The housing is the fixed body of a lever iris diaphragm. Heights run from its back, angles from the middle of the lever's travel, anticlockwise seen from the front.

- Holder: 37 mm seat, 8 mm deep, its wall slotted from the mouth for the lever's travel; the back rests on a shoulder with a 30 mm bore.
- Twelve pivot pins, 1.45 mm across, at radius 14.25 mm, every 30° from 13°. They reach 1.16 mm into the floor from dimples 1.7 mm wide.
- Blades: need 0.75 mm of height below the drive ring. They reach radius 16.9 mm; parked, their edges stand at 11.5 mm and must be hidden.
- Drive ring: 35.08 mm across, turns with its back at 3.05 mm.
- Snap ring: 0.38 mm thick, 36.3 mm across when free. It sits at 6.0 mm and bears upward at 6.65 mm.
- Lever: 2 mm rod at 4.4 mm, stopped 46° to each side with 26 N.
- No stray light; ethanol wipes.
- 5,000 a year.

The body is a shallow cup, so I turn it from aluminium 6061-T6 bar, then drill the pivot holes and mill the slot. Black anodising cuts reflections. The outside is 36.9 mm across, measured after anodising: at 37 mm, the same as the holder's seat, it would have no clearance. That leaves 0.05 mm of play all round.

The 23 mm light bore hides the parked blades. The floor is 2.3 mm thick and the holes are 1.2 mm deep, so they stay blind: through holes would open into the shoulder's bore and leak light. Their lead-ins catch the pins and clear the dimples.

A ledge with a 34.4 mm bore clears the blades by 0.3 mm and carries the drive ring, which runs in a 35.2 mm bore.

The groove is 36 mm across and runs from 5.35 to 6.65 mm. It starts that low so that it opens into the lever slot, whose top is at 5.6 mm; otherwise a thin land would stand between them. The wall there is only 0.45 mm thick.

The slot is 2.4 mm wide. Its round ends are centred at 45.4°, where they stop a 2 mm rod at 46°.

The part in FreeCAD (millimetres):

```python
"""Housing."""

import math
import FreeCAD as App
import Part
from FreeCAD import Vector

OUTER_D, THICK, LIGHT_D = 36.9, 7, 23  # the outside is measured after anodising: 0.1 of play in the holder's seat
FLOOR, BORE_D = 2.3, 35.2
BACK_CHAMFER, LIGHT_CHAMFER, LIP_CHAMFER = 0.4, 0.3, 0.15
LEDGE_D, LEDGE_Z = 34.4, 3.05  # the blades' room, and the drive ring's seat
GROOVE_D, GROOVE_Z, GROOVE_W = 36, 5.35, 1.3  # it opens into the lever's slot, so that no thin land stands between them
HOLE_D, HOLE_DEPTH = 1.55, 1.2  # blind pivot holes
LEAD_IN, SPOT_ANGLE = 0.15, 118  # round the pivot holes, to catch the pins and clear the dimples
WINDOW_W, STROKE = 2.4, 92  # the lever's slot; its ends are the stops
BLADES = 12
PITCH = 360 / BLADES
PIVOT_R = 14.25
LEVER_D = 2
LEVER_Z = 4.4
LAG = 136  # from a pivot hole to the drive ring's slot for the same blade's other pin, with the lever at the open stop
FIRST_PIVOT = PITCH / 2 - LAG - STROKE / 2  # from the middle of the lever's slot
WINDOW_END = STROKE / 2 - math.degrees((WINDOW_W - LEVER_D) / OUTER_D)  # the centre of each round end, which the lever touches at its stop

ORIGIN, Z_AXIS = Vector(0, 0, 0), Vector(0, 0, 1)


def section_face(points):
    """A face in the XZ plane from (radius, height) points."""
    corners = [Vector(r, 0, z) for r, z in points]
    return Part.Face(Part.makePolygon(corners + corners[:1]))


section = section_face([
    (LIGHT_D / 2 + LIGHT_CHAMFER, 0),
    (OUTER_D / 2 - BACK_CHAMFER, 0), (OUTER_D / 2, BACK_CHAMFER),
    (OUTER_D / 2, THICK - LIP_CHAMFER), (OUTER_D / 2 - LIP_CHAMFER, THICK),
    (BORE_D / 2 + LIP_CHAMFER, THICK), (BORE_D / 2, THICK - LIP_CHAMFER),
    (BORE_D / 2, LEDGE_Z), (LEDGE_D / 2, LEDGE_Z),
    (LEDGE_D / 2, FLOOR), (LIGHT_D / 2, FLOOR),
    (LIGHT_D / 2, LIGHT_CHAMFER),
])
housing = section.revolve(ORIGIN, Z_AXIS, 360)
housing = housing.cut(Part.makeCylinder(GROOVE_D / 2, GROOVE_W, Vector(0, 0, GROOVE_Z)))

pivot = Vector(PIVOT_R, 0, FLOOR)
spot_r = HOLE_D / 2 + LEAD_IN
spot_depth = spot_r / math.tan(math.radians(SPOT_ANGLE / 2))
hole = Part.makeCylinder(HOLE_D / 2, HOLE_DEPTH, pivot, Vector(0, 0, -1)).fuse(
    Part.makeCone(spot_r, 0, spot_depth, pivot, Vector(0, 0, -1)))
for i in range(BLADES):
    housing = housing.cut(hole.rotated(ORIGIN, Z_AXIS, FIRST_PIVOT + i * PITCH))

# Lever slot, about +X, with round ends
slot_r = LEDGE_D / 2
slot_depth = OUTER_D - LEDGE_D
slot = section_face([
    (slot_r, LEVER_Z - WINDOW_W / 2), (slot_r + slot_depth, LEVER_Z - WINDOW_W / 2),
    (slot_r + slot_depth, LEVER_Z + WINDOW_W / 2), (slot_r, LEVER_Z + WINDOW_W / 2),
])
slot = slot.rotated(ORIGIN, Z_AXIS, -WINDOW_END).revolve(ORIGIN, Z_AXIS, 2 * WINDOW_END)
housing = housing.cut(slot)
round_end = Part.makeCylinder(WINDOW_W / 2, slot_depth, Vector(slot_r, 0, LEVER_Z), Vector(1, 0, 0))
for angle in (-WINDOW_END, WINDOW_END):
    housing = housing.cut(round_end.rotated(ORIGIN, Z_AXIS, angle))

result = housing.removeSplitter()
Part.show(result)
```
